Under the deck of a UV curing unit, a round glass window, 366 mm across and weighing 0.9 kg, must be held up against its seat by a removable part, 60 of them a year. Taking the deck's flat underside as datum, the glass lies 0.8 mm above it inside a pocket of radius 184 mm, and a sponge gasket 1.2 mm thick, radius 176.9 to 183.9 mm, fills that gap and must be squeezed by a third, evenly and without overloading the glass. The deck offers twelve M3 threads, 5.8 mm deep, at radius 188.5 mm, evenly spaced; the part must pass a bore of radius 194 mm, leave the light free within radius 175.5 mm and keep within 15 mm below the datum.

The squeeze has to come from geometry, not from screw torque. A flat ring does this: it lands metal to metal on the deck outside the pocket, from radius 184 to 193 mm, and the gasket is left exactly its 0.8 mm.

The inner radius of 175.5 mm backs the whole gasket and stays out of the light. The outer radius of 193 mm passes the bore with 1 mm to spare.

The screws stand 98 mm apart, so the ring must not bow between them. At 5 mm it is about 16 times as stiff as a 2 mm sheet ring. An M3 x 10 screw then has 5 mm left for the deck's thread.

A flat profile is quickest laser-cut from 5 mm 6061-T6 plate. The twelve 3.4 mm holes are drilled in a jig, and the ring is anodised.

CAD program (build123d, mm):

```python
"""Clamp ring. Its underside is z = 0; its top, at z = 5, lies on the deck's flat underside, the datum."""

from math import cos, radians, sin
from build123d import *

def polar(r, angles):
    return [(r * cos(radians(a)), r * sin(radians(a))) for a in angles]


CLEAR = {3: 3.4, 4: 4.5, 5: 5.5}  # clearance holes
RING_BORE_R = 194
DECK_BORE_R = 175.5
CLAMP_R = RING_BORE_R - 1
CLAMP_T = 5
CLAMP_SCREWS = polar(188.5, range(15, 360, 30))


def turned(*profile):
    """A solid of revolution about Z from (radius, z) corners."""
    with BuildPart() as p:
        with BuildSketch(Plane.XZ):
            Polygon(*profile, align=None)
        revolve()
    return p.part


def ring(inner, outer, z0, z1):
    return turned((inner, z0), (outer, z0), (outer, z1), (inner, z1))


with BuildPart() as p:
    add(ring(DECK_BORE_R, CLAMP_R, 0, CLAMP_T))
    with Locations(*CLAMP_SCREWS):
        Hole(CLEAR[3] / 2)

result = p.part
```
